In nine of the 27 slots of a wind turbine's generator, coils of two different phases lie one behind the other. Please design what keeps them apart.

The coil sides meet 51.6 mm from the generator's axis. There the slot, inside its liner, is 6.1 mm wide and widens outward. Liners are 34 mm long, centred on a core of 30 mm, and beyond their ends the coils bend away from each other. The part is laid in by hand between the first coil side and the second, then soaked in varnish with the rest. Any thickness is taken from the copper's room.

If the cable breaks in a storm, the rotor runs at 950 rpm, with about 50 V between phases. In a braked storm the winding may reach 170 °C. Quantity: 45,000 a year.

Enamel alone would have to part two phases here, and it can be scraped while the coils are pressed in. So a sheet lies between them, and it has to stand 170 °C and soak up varnish. Aramid paper does both.

It is 0.25 mm thick. At 50 V that is 200 V/mm, a small part of what the paper bears, and it costs little of the slot's depth.

The width of 6.09 mm fills the lined slot from leg to leg, so no wire can slip past an edge to the other phase. The length of 34 mm matches the liners and stands 2 mm out of the core at each end; cut to the core's 30 mm, it would leave the coils touching before they bend apart.

A flat rectangle needs no folding. It is cut on a steel-rule die, which is cheap for 45,000 a year.

The part in CadQuery (millimetres):

```python
"""Slot separator."""

import math
import cadquery as cq

STACK_L = 30
SLOTS = 27
TOOTH_W = 5.4
SLOT_FLARE = math.pi / SLOTS  # of each flank, in radians
LINER_T = 0.25
LINER_OVER = 2
LINER_L = STACK_L + 2 * LINER_OVER
LAYER_R, LAYER_GAP = 51.6, LINER_T  # where the two coil sides in a slot meet; a separator parts those of two phases


def slot_half_width(r, inset):
    """Between parallel teeth the slot widens outward."""
    return r * math.tan(SLOT_FLARE) - (TOOTH_W / 2 + inset) / math.cos(SLOT_FLARE)


separator = cq.Workplane("XY").box(
    LINER_L,
    2 * slot_half_width(LAYER_R - LAYER_GAP / 2, LINER_T),
    LINER_T,
    centered=(True, True, False),
)

result = separator
```
